Ten magnets are glued into the steel ring of a motor's rotor. They need a stop at one end and an even pitch while the glue sets.

Datum is the ring's inner end face, with the magnets on one side and the rotor's shell on the other.

- Magnets: 33° arcs at 36° pitch, radius 58.8 to 65.95 mm, 70 mm long. Their ends are to lie flush with the datum.
- Steel ring: bore 132 mm, outside 140 mm. It is pressed in after this part and can hold it.
- Shell: a recess of 136.4 mm diameter, with nine feet 2.1 mm above the datum.
- The fixed stator reaches out to 116 mm diameter; no contact.
- It turns at 2,970 rpm and gets as hot as the motor.
- Yearly need: 3,000.

The stop and the spacers are one piece, injection moulded in PA6-GF30, which stays stiff when warm and can't short the magnets' flux.

A flat ring, 2 mm thick, lies between the steel ring and the shell's feet with 0.1 mm of play. Its outside is 135.8 mm, so the steel ring's end catches it by almost 2 mm, and the magnets' glue fixes it there. Its inside is 120 mm, which covers most of each magnet's end yet stays 2 mm clear of the stator.

Ten fingers, 12 mm long, reach between the magnets. The gap there is 62.4 × 3° = 3.27 mm, and the fingers are 3.17 mm wide at the root. They narrow by 0.6° a side, which is both draft and lead-in. They are only 2 mm deep and stand in the outer half of the gap, away from the stator.

CAD program (build123d, mm):

```python
"""Magnet cage."""

from math import radians
from build123d import *

LEDGE_R = 68.2
CORE_R = 58
POLES = 10
MAGNET_ARC = 33
AIR_GAP = 0.8
RING_R = 66
CAGE_R, CAGE_T, FINGER_L = 60, 2, 12
OUTWARD = (Align.MIN, Align.CENTER)


def turned(*corners):
    """A solid of revolution about z from corners (r, z) or (r, z, fillet)."""
    with BuildPart() as solid:
        with BuildSketch(Plane.XZ) as section:
            Polygon(*[c[:2] for c in corners], align=None)
            for r, z, radius in (c for c in corners if len(c) == 3):
                fillet(section.vertices().sort_by_distance((r, z, 0))[0], radius)
        revolve(axis=Axis.Z)
    return solid.part


def ring(bore, outside, height):
    return turned((bore / 2, 0), (outside / 2, 0), (outside / 2, height), (bore / 2, height))


middle = (CORE_R + AIR_GAP + RING_R) / 2
with BuildPart() as cage:
    add(ring(2 * CAGE_R, 2 * LEDGE_R - 0.6, CAGE_T))
    with BuildSketch():
        with PolarLocations(middle, POLES, 180 / POLES):
            Rectangle(CAGE_T, middle * radians(360 / POLES - MAGNET_ARC) - 0.1, align=OUTWARD)
    extrude(amount=-FINGER_L, taper=0.6)

result = cage.part
```
